This is the lower side rail of an underwater vehicle's guard, and the vehicle stands on it. Measure aft from the front joint screw. Hoops of 9.5 mm rod plug into both ends, the front one as far as 17 mm and the rear one from 240 mm on. Each has an M3 thread facing down, at 0 and at 248 mm, which also takes a rubber foot. Two 7.5 mm stays come in level from the hull's side, at 29 and 235 mm, and are welded in. The worst load is the whole 10 kg vehicle on one rail, 98 N, on a foot or on a stone midway between the stays. It lives in sea water and scrapes on concrete. Left and right together come to 2,000 a year, ideally as one part.

A straight tube gives the hoops their sockets for nothing. I saw it from 6061-T6, 13 mm outside with a 1.6 mm wall; the 9.8 mm bore takes a 9.5 mm hoop with 0.15 mm of play all round. The alloy welds well to the stays.

The tube's section modulus is 146 mm³. A stone midway gives 98 x 206 / 4 / 146 = 35 MPa. The front foot, 29 mm beyond its stay, gives 19 MPa at the weld, where the metal is softest.

Length is 262 mm, 7 mm past each joint screw. The stays' holes are 7.6 mm and pierce only the wall that faces the hull. The 3.2 mm screw holes go through both walls. The second wall's hole is there so that the same rail, turned over, serves the other side of the vehicle.

The model, in CadQuery:

```python
"""Bottom rail. y runs aft, with the front joint screw at y = 45, not 0; the hull lies toward +x."""

import math
import cadquery as cq

UP, DOWN = 1, -1
RAIL_Y = (38, 300)
RAIL_D = 13
RAIL_WALL = 1.6
JOINT_SCREWS = (45, 293)
ARM_D = 7.5
ARMS = {"head": (53, 83, 58, 20), "long": (64, 74, 50, 0), "short": (60, 46, 26, 0)}
ARM_PLACES = {UP: [("head", 233), ("long", 280)], DOWN: [("long", 74), ("short", 280)]}


def arm_way(angle):
    return cq.Vector(math.cos(math.radians(angle)), 0, math.sin(math.radians(angle)))


def rail_sockets(half, hand):
    return [(cq.Vector(0, y, 0), arm_way(hand * ARMS[kind][3])) for kind, y in ARM_PLACES[half]]


half = DOWN
hand = 1

rail = (
    cq.Workplane("XZ", origin=(0, RAIL_Y[1], 0))
    .circle(RAIL_D / 2)
    .circle(RAIL_D / 2 - RAIL_WALL)
    .extrude(RAIL_Y[1] - RAIL_Y[0])
)

screws = (
    cq.Workplane("XY")
    .pushPoints([(0, y) for y in JOINT_SCREWS])
    .circle(3.2 / 2)
    .extrude(RAIL_D, both=True)
)
rail = rail.cut(screws)

for at, way in rail_sockets(half, hand):
    socket = (
        cq.Workplane(cq.Plane(origin=at, xDir=(0, 1, 0), normal=way))
        .circle((ARM_D + 0.1) / 2)
        .extrude(RAIL_D)
    )
    rail = rail.cut(socket)

result = rail
```
